The lid of a small laboratory incubator turns through 104° on two supports, and this part is one of them; 2,000 are needed a year. It stands on a 5 mm aluminium heat plate, over a 3.4 mm hole open from below, and heights count from the plate's top: a shell slot, 8.5 mm along the hinge axis and 5.4 mm across, at 8.5 to 11.5 mm; a 2.5 mm spring pin at 14.5 mm, which turns in 2.7 mm holes in two lid ears 8.5 mm apart; and the shut lid's flat roof at 18 mm. The part is pinned to the lid first and then lowered through the slot, works at 37 °C, is wiped with 70% ethanol, and is pulled up with 8 N x 215 mm / 5 mm / 2 = 172 N when a hand pushes the open lid's edge against its heel, 5 mm behind the axis.

The part has to pass a narrow slot, grip a pin and take 172 N upward. A piece of 8 x 5 mm aluminium bar does this with one saw length and two drilled holes. It has 0.25 and 0.2 mm a side in the slot, and 0.25 mm a side between the ears.

The cross hole is 2.5 mm, so the spring pin grips here and is meant to turn in the lid. But a 2.5 mm spring pin is 2.8 to 2.9 mm across when free, so its ends spring out beside the lug and bind in the ears' 2.7 mm holes: the lid's designer is asked to drill these to 3 mm. The cross hole leaves 1.25 mm of metal on each side: 172 / (2 x 1.25 x 8) = 8.6 MPa, little for 6061-T6. An M3 thread, 8.5 mm deep, enters from the foot. A 12 mm screw through the plate fills 7 mm of it, and its drill ends 3.25 mm short of the pin.

At 16.5 mm long, the lug stays 1.5 mm under the shut lid. As the lid turns, its roof passes 3.5 mm from the axis, and the pin's play in the lid's 3 mm holes, (3 - 2.8) / 2 = 0.1 mm, can bring the roof to 3.4 mm. The lug's top corners reach √(2² + 2.5²) = 3.2 mm and clear it by 0.2 mm. On a 17 mm lug, sharp corners would reach 2.5 x √2 = 3.54 mm and overlap the roof by up to 0.14 mm; a round that clears it would have to be over 0.3 mm, more than tumbling surely gives. The 0.75 mm left above the pin takes the pull at 172 / (2 x 0.75 x 8) = 14 MPa in shear, still little.

The model, in build123d:

```python
"""Lid lug. Pinned into the lid on the bench, it drops through the shell and is screwed to the heat plate."""

from build123d import *

TOP_Z = 202
WELL_Z = 192.5
FOAM_GAP = 2
KNUCKLE_R = 3
LUG_W = 5
LUG_T = 8
LUG_L = 16.5  # its top corners clear the roof of the turning lid
LID_PIN = 2.5
LID_AXIS_Z = TOP_Z + KNUCKLE_R
TAP_DRILL, TAP_RUN = {2: 1.6, 3: 2.5, 4: 3.3, 5: 4.2, 8: 6.8}, 1.5


def facing(point, way):
    """The place at a point whose z axis points that way."""
    return Plane(point, z_dir=way).location


def bore(holes):
    """Cuts holes (place, diameter, depth, tapped); a tapped one has its drill run on below the thread."""
    for place, d, depth, tapped in holes:
        with Locations(place):
            Cylinder(d / 2, depth, align=DOWN, mode=Mode.SUBTRACT)
            if tapped:
                Cylinder(TAP_DRILL[d] / 2, depth + TAP_RUN, align=DOWN, mode=Mode.SUBTRACT)


X = Vector(1, 0, 0)
Z = Vector(0, 0, 1)
UP = (Align.CENTER, Align.CENTER, Align.MIN)
DOWN = (Align.CENTER, Align.CENTER, Align.MAX)


def lug_holes():
    return [(facing((LUG_T / 2, 0, LID_AXIS_Z - WELL_Z + FOAM_GAP), X), LID_PIN, LUG_T + 1.5, False), (facing((0, 0, 0), -Z), 3, 8.5, True)]


with BuildPart() as lug:
    Box(LUG_T, LUG_W, LUG_L, align=UP)
    bore(lug_holes())

result = lug.part
```
